A drone's landing leg is a carbon tube, 35 mm outside and 33 mm inside, that ends 15 mm short of the axis of a level skid. The fitting wanted here joins it at right angles to a 26 mm sleeve round that skid. Landing sends 2 kN up the leg, which then leans 11° from upright, and the ground is 19 mm from the skid's axis, where only the skid's rubber ends should touch while the drone stands. Both joints are bonded, and each is squared by a 3 mm spring pin: one parallel to the skid, 25 mm up the leg, the other along the leg's axis through the sleeve. It works outdoors, in grass and mud; 160 are needed a year.

A socket and a cross bore make the whole job, so the tee is turned from 6061 and then milled, tumbled and anodised, with only the M3 thread masked. The socket is anodised too, because bare aluminium corrodes against wet carbon, and its 0.1 mm of play for the glue has room for the film.

The leg's end stands on a shoulder in the socket, because the bore narrows there to 31 mm. The 2 kN therefore goes through metal, at about 19 MPa on the tube's end, and the glue only keeps the tube in. The socket grips 35 mm of tube with a wall of 1.7 mm. Its mouth is slit, and an M3 screw through a small lug pinches it shut on the tube.

Below the skid there is little room. The nose is turned down in tapers to end 14.5 mm from the skid's axis, which leaves 4 mm to the ground with the leg leaning, before the skid bends under load. About 1.4 mm of metal remains there outside the 26.1 mm cross bore. A flat slanted at 25° on each side trims the nose further. Pin holes are drilled 3 mm, so the spring pins hold parts square while the glue sets.

The model, in build123d:

```python
"""Skid tee. The skid's sleeve runs through it along y; the strut comes from -x, and the lug's screw draws the socket's mouth shut on it."""

import math
from build123d import *

def sin(a):
    return math.sin(math.radians(a))


def cos(a):
    return math.cos(math.radians(a))


UP = (Align.CENTER, Align.CENTER, Align.MIN)
DOWN = (Align.CENTER, Align.CENTER, Align.MAX)
CLEAR = {3: 3.4, 4: 4.5, 5: 5.5}  # clearance holes, ISO 273 medium
LEAD_IN = 0.4
GLUE = 0.1
SLIT_W = 1.6
SAW_D = 63
STRUT_D = 35
STRUT_SHORT = 15
TEE_SOCKET, TEE_SLEEVE, TEE_HOLLOW = (38.5, 50), (26, 54), (31, -6)
TEE_NOSE = [(-4, TEE_SOCKET[0] / 2), (4, 17), (10.5, 12.5), (14.5, 4)]
TEE_CHEEK = (5, 25)  # a slanted flat each side leaves a land round the cross bore: half width at the tip, angle
TEE_LUG, TEE_LUG_BLEND, TEE_LUG_SPOT, TEE_SCREW_AT, TEE_SAW_AT = (10, 10, 26.5), 3.2, 6, (-45, 22.5), (-42, 47)  # pinch lug on the socket: length, width, reach
LOCATING_PIN = (3, 1.8)
TEE_PIN_X = -25


def turned(profile, axis=Axis.Z):
    """A round piece from its half section: (radius, z) about Z, or (x, radius) about X."""
    with BuildPart() as piece:
        with BuildSketch(Plane.XZ):
            Polygon(*profile, align=None)
        revolve(axis=axis)
    return piece.part


def corner_at(sketch, *points):
    return [sketch.vertices().sort_by_distance((*p, 0))[0] for p in points]


TEE_INSIDE = [(-TEE_SOCKET[1], (STRUT_D + GLUE) / 2 + LEAD_IN), (LEAD_IN - TEE_SOCKET[1], (STRUT_D + GLUE) / 2), (-STRUT_SHORT, (STRUT_D + GLUE) / 2), (-STRUT_SHORT, TEE_HOLLOW[0] / 2)]


def tee_lug_section():
    _, width, reach = TEE_LUG
    with BuildSketch() as section:
        Rectangle(width, reach, align=(Align.CENTER, Align.MIN))
        Circle(reach, mode=Mode.INTERSECT)
        Circle(TEE_SOCKET[0] / 2)
        foot = math.sqrt(TEE_SOCKET[0] ** 2 - width**2) / 2
        fillet(corner_at(section, (width / 2, foot), (-width / 2, foot)), TEE_LUG_BLEND)
    return section.sketch


TEE_CHEEKS = [Plane((TEE_NOSE[-1][0], s * TEE_CHEEK[0], 0), z_dir=(sin(TEE_CHEEK[1]), s * cos(TEE_CHEEK[1]), 0)) for s in (1, -1)]

hollow, floor = TEE_HOLLOW
mouth = -TEE_SOCKET[1]
with BuildPart() as tee:
    add(turned([(mouth, 0), (mouth, TEE_SOCKET[0] / 2), *TEE_NOSE, (TEE_NOSE[-1][0], 0)], Axis.X))
    for cheek in TEE_CHEEKS:
        split(bisect_by=cheek, keep=Keep.BOTTOM)
    extrude(Plane.YZ.offset(mouth) * tee_lug_section(), TEE_LUG[0])
    add(turned([(mouth, 0), *TEE_INSIDE, (floor, hollow / 2), (floor, 0)], Axis.X), mode=Mode.SUBTRACT)
    with BuildSketch(Plane.XZ):
        SlotCenterPoint((mouth, TEE_SAW_AT[1]), TEE_SAW_AT, SAW_D)
    extrude(amount=SLIT_W / 2, both=True, mode=Mode.SUBTRACT)
    with Locations(Location((TEE_SCREW_AT[0], 0, TEE_SCREW_AT[1]), (-90, 0, 0))):
        Cylinder(CLEAR[3] / 2, TEE_LUG[1], align=UP, mode=Mode.SUBTRACT)
        Cylinder(3 / 2, TEE_LUG[1], align=DOWN, mode=Mode.SUBTRACT)
        with Locations((0, 0, TEE_LUG[1] / 2)):
            Cylinder(TEE_LUG_SPOT / 2, TEE_LUG[1], align=UP, mode=Mode.SUBTRACT)
    with Locations(Plane.XZ):
        Cylinder((TEE_SLEEVE[0] + GLUE) / 2, TEE_SLEEVE[1], mode=Mode.SUBTRACT)
    with Locations(Plane.XZ * Pos(TEE_PIN_X, 0), Plane.YZ.location):
        Cylinder(LOCATING_PIN[0] / 2, TEE_SLEEVE[1], mode=Mode.SUBTRACT)

result = tee.part
```
